Three M10 bolts in each motion platform pass straight through steel tubes that are 20 mm thick in the bolt's direction, with 2 mm walls. Tightened to 16 N m, they would squeeze the tube flat and work loose. Design an insert that prevents this.

Datum: the tube's outer face on the side from which the insert goes in. That wall may be opened to as much as 16 mm; the opposite wall must keep a hole no larger than 11 mm. What is clamped on the open side must rest on the insert. In one place that part is a round steel face only about 13 mm across. The bolts hold a pivot and rod joints that see reversing loads.

It has to drop in by hand after the tube is painted. We use 1,200 a year, indoors.

The insert must carry the clamping force from the open face to the far wall, so its length is 20 − 2 = 18 mm. It then stands flush with the tube and bears on the inside of the wall opposite.

I use S235 precision tube, 14 mm outside and 11 mm inside, sawn, tumbled to take off the burrs and zinc-plated. The bore clears the bolt by 1 mm. The 14 mm outside leaves room for an easy fit in the opened wall, and is too large to slip through the 11 mm hole.

At 16 N m, with a friction factor of 0.2, the bolt pulls about 8 kN. Over the full ring of 59 mm² that is 136 MPa. Where the mating face is only 13 mm across, the contact shrinks to about 37 mm² and 215 MPa. That is just under the 235 MPa yield, so the torque should not be raised there.

The model, in CadQuery:

```python
"""Pivot sleeve."""

import cadquery as cq

TUBE_40_20_H = 20
TUBE_40_20_WALL = 2
CRUSH_TUBE = {8: (9, 12), 10: (11, 14)}
SLEEVES = {"Pivot sleeve": (10, TUBE_40_20_H - TUBE_40_20_WALL)}


def ring(bore, outside, length):
    return cq.Workplane("XY").circle(outside / 2).circle(bore / 2).extrude(length)


name = "Pivot sleeve"

bolt, length = SLEEVES[name]

result = ring(*CRUSH_TUBE[bolt], length)
```
